A 1 kW servo drives a robot joint through a 4:1 first gear stage, and this is the small gear on the motor. Distances are from the end face of the motor's shaft, outward.

- Motor shaft: 19 mm thick, with a 12 mm bore 22 mm deep and a 4 mm cross hole 10 mm in from its end.
- Mating wheel: 80 teeth, module 1, from 4 to 16 mm, on 50 mm centres.
- Motor and gear go in together through a 26 mm hole.
- Torque 6 N m at most, reversing often, at 3,000 rpm in oil.
- It must never come loose: a brake behind it holds the arm up.
- 600 a year.

The ratio and centres give 20 teeth at module 1. Their root diameter is 17.5 mm, less than the motor's 19 mm shaft, so the gear can't sit over it. It gets a shank that goes into the shaft's bore.

The shank is 20 mm long and 11.97 mm thick, which leaves a 0.03 mm gap for retaining compound. At 6 N m the bond sees about 1.3 MPa. Since the brake's hold on the arm depends on this joint, a 4 mm cross hole takes a pin as well.

A 16 mm collar, 2 mm high, stops on the shaft's end and lets the hob run out. The teeth are 16 mm wide and overlap the wheel by 2 mm each side. The tip diameter of 22 mm passes the hole. It is turned and hobbed from 16MnCr5 and case-hardened, and the shank is ground.

The part in FreeCAD (millimetres):

```python
"""Motor pinion. The end face of the motor's shaft lies at z = 49, and z runs toward the motor, against the brief's distances."""

import math
import FreeCAD as App
import Part
from FreeCAD import Vector

LEAD = 0.5  # lead-in of seats, spigots and shaft ends
BOND = 0.03  # gap for retaining compound, on the diameter
M1 = 1
Z_MOTOR = 20
PINION_SPAN = (31, 47)
PINION_SHANK = 12
PINION_PIN = 59
PINION_END = 69
SERVO_SHAFT = 19


def gear_outline(module, teeth, z, backlash):
    """Involute teeth of 20 degrees, one of them on +x."""
    pitch = module * teeth / 2
    base, root, tip = pitch * math.cos(math.radians(20)), pitch - 1.25 * module, pitch + module

    def involute(r):
        a = math.acos(min(base / r, 1))
        return math.tan(a) - a

    def half(r):
        return (math.pi * module / 2 - backlash) / (2 * pitch) + involute(pitch) - involute(r)

    low = max(base, root + 0.3 * module)
    flank = [(root, half(low) + 0.2 * module / root)]
    for k in range(5):
        r = low + (tip - low) * k / 4
        flank.append((r, half(r)))

    step = math.tau / teeth

    def side(n, s):
        return [Vector(r * math.cos(n * step + s * a), r * math.sin(n * step + s * a), z) for r, a in flank]

    edges = []
    for k in range(teeth):
        rise, fall, after = side(k, -1), side(k, 1), side(k + 1, -1)
        top = Vector(tip * math.cos(k * step), tip * math.sin(k * step), z)
        edges += [
            Part.LineSegment(rise[0], rise[1]).toShape(),
            Part.Arc(rise[1], rise[3], rise[5]).toShape(),
            Part.Arc(rise[5], top, fall[5]).toShape(),
            Part.Arc(fall[5], fall[3], fall[1]).toShape(),
            Part.LineSegment(fall[1], fall[0]).toShape(),
            Part.LineSegment(fall[0], after[0]).toShape(),
        ]
    return Part.Face(Part.Wire(edges))


def cut_teeth(blank, module, teeth, span, backlash=0):
    """Takes the tooth gaps out of a blank."""
    height = span[1] - span[0]
    rim = Part.makeCylinder(module * (teeth / 2 + 1) + 1, height, Vector(0, 0, span[0]))
    gear = gear_outline(module, teeth, span[0], backlash).extrude(Vector(0, 0, height))
    return blank.cut(rim.cut(gear))


def tip_d(module, teeth):
    return module * (teeth + 2)


def motor_pinion_blank():
    """Half section revolved about z; square outer corners are broken."""
    bottom, top = PINION_SPAN
    tip = tip_d(M1, Z_MOTOR) / 2
    collar = (PINION_SHANK + 4) / 2
    shank = (PINION_SHANK - BOND) / 2
    points = [
        (0, bottom),
        (tip - LEAD, bottom),
        (tip, bottom + LEAD),
        (tip, top - LEAD),
        (tip - LEAD, top),
        (collar, top),
        (collar, top + 2 - 0.3),
        (collar - 0.3, top + 2),
        (shank, top + 2),
        (shank, PINION_END - LEAD),
        (shank - LEAD, PINION_END),
        (0, PINION_END),
        (0, bottom),
    ]
    section = Part.Face(Part.makePolygon([Vector(x, 0, z) for x, z in points]))
    # start the revolve in the middle of a tooth gap, so that no seam crosses a tooth
    section.rotate(Vector(0, 0, 0), Vector(0, 0, 1), 180 / Z_MOTOR)
    return section.revolve(Vector(0, 0, 0), Vector(0, 0, 1), 360)


def cut_cross_hole(shape, z):
    length = SERVO_SHAFT + 2
    return shape.cut(Part.makeCylinder(2, length, Vector(0, -length / 2, z), Vector(0, 1, 0)))


pinion = motor_pinion_blank()
pinion = cut_teeth(pinion, M1, Z_MOTOR, PINION_SPAN)
pinion = cut_cross_hole(pinion, PINION_PIN)

result = pinion.removeSplitter()
Part.show(result)
```
